- Insulates and carries the coil of a 24 V brake magnet.
- It drops into a ring-shaped window in the iron: 34 inside, 53 outside, 13.4 deep. It must not stand above the iron's face, where an armature strikes.
- Winding: 1,000 turns of 0.265 mm copper wire, out to a diameter of 52.
- The coil is potted in epoxy afterward and runs at about 120 °C.
- 10,000 a year.

Wire room comes first, so the walls are thin: at most 1.2 mm in the barrel and the flanges. The barrel is 36.6 across, and 10.8 mm remain between the flanges. That is 7.7 × 10.8 = 83 mm² for 55 mm² of copper, a fill of two thirds.

PBT-GF30 V0 moulds at this thickness and bears the heat. Two slides form the wire room, so the flanges thin by 0.6° toward each slide to let it go. R0.6 at the roots strengthens the flanges against the winding's push.

The bore is 34.2 and widens by 0.6° along the core. The rim is 52.6. That leaves 0.1 and 0.2 a side in the iron, and the 13.2 length lies 0.2 below its face. One flat on the rim, 26 from the axis, takes the gate, so its vestige doesn't foul the window's wall.

The model, in CadQuery:

```python
"""Brake bobbin."""

import math
import cadquery as cq

WINDOW_IN_D, WINDOW_OUT_D = 34, 53
BOBBIN_WALL, BOBBIN_L, BOBBIN_PLAY, BOBBIN_DRAFT = 1.2, 13.2, 0.2, 0.6
BOBBIN_ROOT_R = BOBBIN_WALL / 2  # between barrel and flanges
BRAKE_COIL_D = 52  # a flat on the flanges, as far in, takes the gate


def tan(degrees):
    return math.tan(math.radians(degrees))


BOBBIN_BORE, BOBBIN_D = WINDOW_IN_D + BOBBIN_PLAY, WINDOW_OUT_D - 2 * BOBBIN_PLAY
BOBBIN_BARREL_D = BOBBIN_BORE + 2 * BOBBIN_WALL

bore, rim, wall = BOBBIN_BORE / 2, BOBBIN_D / 2, BOBBIN_WALL
lean = tan(BOBBIN_DRAFT) * (rim + 1)

# the flanges thin toward the two slides
flange = (
    cq.Workplane("XZ", origin=(0, rim + 1, 0))
    .polyline([(-rim - 1, 0), (rim + 1, 0), (rim + 1, wall - lean), (0, wall), (-rim - 1, wall - lean)])
    .close()
    .extrude(2 * (rim + 1))
)
envelope = (
    cq.Workplane("XZ")
    .polyline([(bore, 0), (rim, 0), (rim, BOBBIN_L), (bore + tan(BOBBIN_DRAFT) * BOBBIN_L, BOBBIN_L)])
    .close()
    .revolve(360, (0, 0, 0), (0, 1, 0))
)
gate_flat = (
    cq.Workplane("XY", origin=(0, BRAKE_COIL_D / 2, 0))
    .box(BOBBIN_D, wall, BOBBIN_L, centered=(True, False, False))
)

bobbin = (
    flange
    .union(flange.mirror("XY", (0, 0, BOBBIN_L / 2)))
    .union(cq.Workplane("XY").circle(BOBBIN_BARREL_D / 2).extrude(BOBBIN_L))
    .edges("%ELLIPSE")
    .fillet(BOBBIN_ROOT_R)
    .intersect(envelope)
    .cut(gate_flat)
)

result = bobbin
```
